Two of these latch the halves of a floor grommet together, one at each end, so 80,000 a year; one shape must serve both ends. The seam is y = 0, the removable half lies toward −y and the floor of the bar's channel is z = 0. The channel runs from x = 115.5 to the end wall's inner face, which is at 124.4 on the floor and leans inward 5°; its roof is at z = 22. It closes at a long wall, at y = −88.9 on the floor, also leaning 5°. The end wall is 2 mm thick, with arched windows 12 mm wide and 17 mm high at y = ±21.5 and ±75.5. The bar stays in the removable half, holds a 100 N pull, and releases under a fingertip with at most 20 N. The halves must part within 50 mm of travel and should not rock.

The latch has to flex at every recabling, so I mould it in acetal. The bar is 121.7 mm long with both ends alike. Its tail stops on the long wall and its nose projects 34 mm past the seam, inside the 50 mm allowed.

A U-shaped slot frees an 11 mm wide tongue at each end, 2.5 mm thick at its root. Its button is 37.5 mm out. Bending it 1.5 mm takes about 3.4 N (3EIδ/L³, E 2800 MPa), and passing under the wall strains it about 0.8%.

A square shoulder engages the window by 1.2 mm. At 100 N the tongue sees about 40 MPa, but the pull bends it inward, so the hold is to be tested. A ledge keeps it released.

The nose tapers on both faces so that a cocked half does not wedge. The bar stands on its two ends and touches the roof at the seam, which takes out the rocking.

The model, in CadQuery:

```python
"""Joiner bar: x = 0 on its back, y = 0 and z = 0 in its middle, a point that lies at BAR_X, BAR_Y, BAR_Z from the grommet's datum."""

from math import cos, radians, sin, tan
import cadquery as cq

FLANGE, RISE = 5, 20
HOOD_L = 252
HOOD_W = 182
SLOPE = 5
WALL = 2.5
LIP = 3
END_WALL = 2  # thinner, since the buttons pass under it
DRAFT, RIB_DRAFT = 1.5, 0.5
ARCH_W = 12
ARCH_H = 17
ARCH_DRAFT = 3
LATCH_Y, KEEP_Y = 21.5, 75.5  # the windows by the seam and by the corner
COVE = 0.8
GUIDE_X, GUIDE_T = 113.6, 1.9  # inner wall of the joiner's channel, at its lower edge
PLAY, SNUG = 0.2, 0.1
TOP = FLANGE + RISE
ROOF = TOP - LIP
LEAN = tan(radians(SLOPE))
ROOM_X = HOOD_L / 2 + FLANGE * LEAN - END_WALL / cos(radians(SLOPE))  # inner faces of the walls on the channel's floor
ROOM_Y = HOOD_W / 2 + FLANGE * LEAN - WALL / cos(radians(SLOPE))
BAR_WALL, BAR_RIM, BAR_LEAD, BAR_CORNER = 2.5, 3, 2.2, 8
NOSE_L, FACE_TAPER, BACK_TAPER = 30, 1.5, 1  # both sides fall away toward each end, so that a cocked half does not wedge
LAND_L, RELIEF_L, LAND_ANGLE = 14, 98, 6  # the bar bears on three points, which leave a half no play to lift
TONGUE_W, TONGUE_ROOT, TONGUE_TIP, TONGUE_SLOT, TONGUE_CORNER = 11, 11, 56, 1, 1.5
BUTTON_PROUD, BUTTON_PLAY = 0.9, 0.35  # how far it stands out of the end wall, for a fingertip; its play in the window
BAR_AHEAD = 0.2  # its stop sets the bar toward its nose, so that the nose button clicks before the frames butt
CATCH, LEDGE = 1.2, 1.2  # depth of the square shoulder in the window; the step on which the wall keeps it released
OUT_RAMP, IN_RAMP = 35, 32  # degrees; the wall bends the tongue by these as the half is drawn off and pushed on
BUTTON_CORE_Y, BUTTON_CORE = 48.2, (4, 6, 1.5)  # place; length, height and corner
BUTTON_Y = (KEEP_Y + LATCH_Y) / 2
BUTTON_H = PLAY + END_WALL + BUTTON_PROUD
BAR_X, BAR_Y, BAR_Z = GUIDE_X + GUIDE_T + PLAY, LATCH_Y - BUTTON_Y + BAR_AHEAD, ROOF / 2
BAR_H = ROOF - PLAY
BAR_L = 2 * (ROOM_Y - (BAR_H - BAR_CORNER) * LEAN + BAR_Y) - SNUG  # its tail stops on the long wall
BAR_T = ROOM_X - BAR_Z * LEAN - PLAY - BAR_X
BACK_TAPERS = [
    cq.Plane(origin=(0, s * (BAR_L / 2 - NOSE_L), 0), normal=(-1, s * BACK_TAPER / NOSE_L, 0)) for s in (-1, 1)
]
FACE_TAPERS = [
    cq.Plane(origin=(BAR_T, s * (BAR_L / 2 - NOSE_L), 0), normal=(1, s * FACE_TAPER / NOSE_L, LEAN)) for s in (-1, 1)
]


def rounded(length, height, corner):
    return cq.Sketch().rect(length, height).vertices().fillet(corner)


def bar_face(depth=0):
    """The joiner's outer face, which leans with the end wall, or a plane so far under it."""
    return cq.Plane(origin=(BAR_T - depth, 0, 0), xDir=(0, 1, 0), normal=(1, 0, LEAN))


def beyond(plane):
    """A block that covers all of the bar in front of a plane."""
    return cq.Workplane(plane).rect(2 * BAR_L, 2 * BAR_L).extrude(3 * BAR_T)


def land(y, z, length, depth, draft):
    """A low trapezoid along the bar, which narrows by its draft from the back outward."""
    angle = radians(LAND_ANGLE)

    def outline(grow):
        foot = length / 2 + grow / tan(angle / 2)
        head = length / 2 - 2 * PLAY / tan(angle) + grow * tan(angle / 2)
        low, high = -PLAY - grow, PLAY + grow
        return [(-foot, low), (foot, low), (head, high), (-head, high)]

    return (
        cq.Workplane("YZ", origin=(0, y, z))
        .polyline(outline(0)).close()
        .workplane(offset=depth)
        .polyline(outline(-depth * tan(radians(draft)))).close()
        .loft(ruled=True)
    )


def bar_room():
    room = (
        cq.Workplane("YZ")
        .placeSketch(rounded(BAR_L - 2 * BAR_RIM, BAR_H - PLAY - 2 * BAR_RIM, BAR_CORNER - BAR_RIM))
        .extrude(BAR_T, taper=RIB_DRAFT)
        .cut(beyond(bar_face(BAR_WALL)))
        .faces(">X").edges().fillet(COVE)
    )
    cores = (  # the buttons are cored from behind
        cq.Workplane("YZ")
        .pushPoints([(-BUTTON_CORE_Y, 0), (BUTTON_CORE_Y, 0)])
        .placeSketch(rounded(*BUTTON_CORE))
        .extrude(BAR_T, taper=DRAFT)
    )
    return room.union(cores)


def bar_button():
    """From the bar's middle outward: a square shoulder, a ledge and a ramp, which follow the window's arch; the crown; a round lead-in."""
    step, out, lead = PLAY + CATCH, radians(OUT_RAMP), radians(IN_RAMP)
    draft = radians(ARCH_DRAFT)
    radius = (ARCH_W / 2 - ARCH_H * tan(draft)) / (1 / cos(draft) - tan(draft)) - BUTTON_PLAY - 0.1
    arch_h = ARCH_H - BUTTON_PLAY
    side = ARCH_W / 2 - BUTTON_PLAY
    corner = -side + arch_h * tan(draft)
    reach = radius * tan(radians(90 - ARCH_DRAFT) / 2)  # from the arch's corner to the ends of its round
    outline = (
        cq.Workplane(bar_face(FACE_TAPER))
        .center(BUTTON_Y, -BAR_Z)
        .moveTo(-side, 0)
        .lineTo(corner - reach * sin(draft), arch_h - reach * cos(draft))
        .tangentArcPoint((corner + reach, arch_h), relative=False)
        .lineTo(0, arch_h)
        .lineTo(0, BAR_H)
        .lineTo(TONGUE_W, BAR_H)
        .lineTo(TONGUE_W, 0)
        .close()
    )
    foot = cq.Face.makeFromWires(outline.val())
    shoulder = cq.Solid.extrudeLinear(foot, cq.Vector(FACE_TAPER + step, 0, 0))
    ramp = cq.Solid.extrudeLinear(
        foot.moved(cq.Location((FACE_TAPER + step, LEDGE, 0))),
        cq.Vector(sin(out), cos(out), 0) * ((BUTTON_H - step) / sin(out)),
    )
    slot = cq.Workplane(bar_face(FACE_TAPER)).slot2D(2 * (TONGUE_TIP - PLAY), TONGUE_W - 2 * PLAY)
    lead_in = cq.Solid.extrudeLinear(
        cq.Face.makeFromWires(slot.val()),
        cq.Vector(sin(lead), -cos(lead), 0) * (BAR_T / sin(lead)),
    )
    return (
        cq.Workplane(obj=shoulder)
        .union(cq.Workplane(obj=ramp))
        .intersect(cq.Workplane(obj=lead_in))
    )


button = bar_button()
bar = (
    cq.Workplane("YZ", origin=(0, 0, BAR_H / 2 - BAR_Z))
    .placeSketch(rounded(BAR_L, BAR_H, BAR_CORNER))
    .extrude(2 * BAR_T, taper=RIB_DRAFT)
    .cut(beyond(bar_face()))
    .faces(">X").edges().chamfer(BAR_LEAD)
)
bar = bar.cut(land(0, -BAR_Z, RELIEF_L, BAR_T, -RIB_DRAFT))  # it stands on its ends
for s in (-1, 1):  # and reaches the roof at the seam, where its rail springs
    bar = bar.union(land(s * BAR_Y, BAR_H - BAR_Z, LAND_L, BAR_T / 2, RIB_DRAFT))
for taper in BACK_TAPERS + FACE_TAPERS:
    bar = bar.cut(beyond(taper))

# a U-shaped slot frees each tongue
outer_corner = TONGUE_CORNER + TONGUE_SLOT
tongue_slot = (
    cq.Workplane("YZ")
    .moveTo(TONGUE_ROOT, TONGUE_W / 2 + TONGUE_SLOT)
    .hLineTo(TONGUE_TIP - TONGUE_CORNER)
    .tangentArcPoint((outer_corner, -outer_corner))
    .vLineTo(TONGUE_CORNER - TONGUE_W / 2)
    .tangentArcPoint((-outer_corner, -outer_corner))
    .hLineTo(TONGUE_ROOT)
    .tangentArcPoint((0, TONGUE_SLOT))
    .hLineTo(TONGUE_TIP - TONGUE_CORNER)
    .tangentArcPoint((TONGUE_CORNER, TONGUE_CORNER))
    .vLineTo(TONGUE_W / 2 - TONGUE_CORNER)
    .tangentArcPoint((-TONGUE_CORNER, TONGUE_CORNER))
    .hLineTo(TONGUE_ROOT)
    .tangentArcPoint((0, TONGUE_SLOT))
    .close()
    .extrude(2 * BAR_T)
)
bar = (
    bar.cut(tongue_slot)
    .cut(tongue_slot.mirror("XZ"))
    .union(button)
    .union(button.mirror("XZ"))
    .cut(bar_room())
)

result = bar
```
